This is the driven gear ahead of the reducer that rolls the robot's forearm. Datum: the end face of the reducer's input gear, heights counted away from the reducer.

The input gear is 72 mm across, with a 48 mm spigot 4 mm high and six M5 threads on 61 mm. A fixed-length cable sleeve of 38 mm passes through the middle. The motor's pinion has 29 teeth of module 2 at 20°, on a centre distance of 84 mm, and its teeth stand from 9 to 28 mm. The pair should reduce by about 1.9. A wall lies at 29 mm, and no screw head may reach it.

Peak torque on this gear, losses included, is 800 / 59 / 0.8 = 17 N m, at up to 2,460 rpm, in oil and in both directions. Play at the teeth should be near 0.1 mm. We can hob teeth but not grind them. 1,500 a year.

The centre distance fixes the teeth: 2 × 84 / 2 - 29 = 55, a reduction of 1.90. The tooth force is 17 / 0.055 = 309 N, which tempered 42CrMo4 bears without hardening. That suits us, as hardened teeth would distort and need grinding.

The blank is turned, its 48 mm bore is ground, and the teeth are finish-hobbed on that bore, so they run true to the spigot. Each tooth is 0.05 mm thin, and the pinion's share makes up the rest of the play.

The toothed rim is 16 mm wide. A hub 72 mm across lifts it by 10 mm, so it lies from 10 to 26 mm, wholly within the pinion's teeth. The M5 heads would stand out towards the wall, so the top has a recess 86 mm across and 6 mm deep. Each head is 5 mm high and disappears in it.

The model, in CadQuery:

```python
"""Axis 4 wheel."""

import math
import cadquery as cq


def polar(radius, angle):
    return radius * math.cos(math.radians(angle)), radius * math.sin(math.radians(angle))


def circle_of(count, d):
    """Places on a bolt circle; they straddle the x axis."""
    return tuple(polar(d / 2, 180 / count + 360 * k / count) for k in range(count))


CLEARANCE = {3: 3.4, 4: 4.5, 5: 5.5, 6: 6.6, 8: 9, 10: 11, 12: 13.5, 16: 17.5}  # ISO 273, medium
LEAD_IN = 0.6
# The centre gear of a hollow reducer: d, spigot, top, bolts (m, length, grip, at); grip: what lies between head and thread
CENTRES = {1: (116, 86, 106, (6, 20, 10, circle_of(6, 101))), 4: (72, 48, 88, (5, 30, 20, circle_of(6, 61)))}
WHEELS = {1: (2.5, 103, 20), 4: (2, 55, 16)}  # module, teeth, width
BACKLASH = 0.05  # mm off the thickness of each tooth, on both gears. The teeth are finish-hobbed in tempered steel (about 340 MPa on this wheel's flanks at peak, before load factors), not hardened and ground
WHEEL_HUB = {1: 0, 4: 10}
WHEEL_RECESS = {1: 226, 4: 86}


def toothed(module, teeth, low):
    """Draws a 20 degree involute spur gear with a tooth on +x; its tips stand a little over the blank."""
    pitch, angle = module * teeth / 2, math.radians(20)
    base, root, tip = pitch * math.cos(angle), pitch - 1.25 * module, pitch + 1.1 * module
    middle, step = (2 * root + tip) / 3, 360 / teeth

    def half(r):
        roll = math.acos(min(base / r, 1))
        return math.degrees((math.pi * module / 2 - BACKLASH) / (2 * pitch) + math.tan(angle) - angle - math.tan(roll) + roll)

    outline = cq.Workplane("XY", origin=(0, 0, low)).moveTo(*polar(root, -half(root)))
    for k in range(teeth):
        a = k * step
        outline = (
            outline
            .threePointArc(polar(middle, a - half(middle)), polar(tip, a - half(tip)))
            .threePointArc(polar(tip, a), polar(tip, a + half(tip)))
            .threePointArc(polar(middle, a + half(middle)), polar(root, a + half(root)))
            .threePointArc(polar(root, a + step / 2), polar(root, a + step - half(root)))
        )
    return outline.close()


def wheel_profile(n):
    """Outside and inside of a wheel's blank, each from the face on the centre gear upward."""
    module, teeth, width = WHEELS[n]
    d, spigot, _, (_, _, web, _) = CENTRES[n]
    hub, recess = WHEEL_HUB[n], WHEEL_RECESS[n] / 2
    tip, top, r = module * (teeth + 2) / 2, hub + width, spigot / 2
    outside = ([(d / 2, 0), (d / 2, hub)] if hub else []) + [(tip, hub), (tip, top)]
    return outside, [(r + LEAD_IN, 0), (r, LEAD_IN), (r, web), (recess - 2, web), (recess, web + 2), (recess, top)]


n = 4
module, teeth, width = WHEELS[n]
m, _, grip, places = CENTRES[n][3]

outside, inside = wheel_profile(n)
blank = cq.Workplane("XZ").polyline(outside + inside[::-1]).close().revolve(360, (0, 0, 0), (0, 1, 0))

# Clearance holes under the plane of the heads
holes = cq.Workplane("XY").pushPoints(places).circle(CLEARANCE[m] / 2).extrude(grip)

# The gaps between the teeth, out to a ring beyond the blank
gaps = (
    toothed(module, teeth, WHEEL_HUB[n])
    .moveTo(0, 0)
    .circle(module * (teeth + 4) / 2)
    .extrude(width)
)

result = blank.cut(holes).cut(gaps)
```
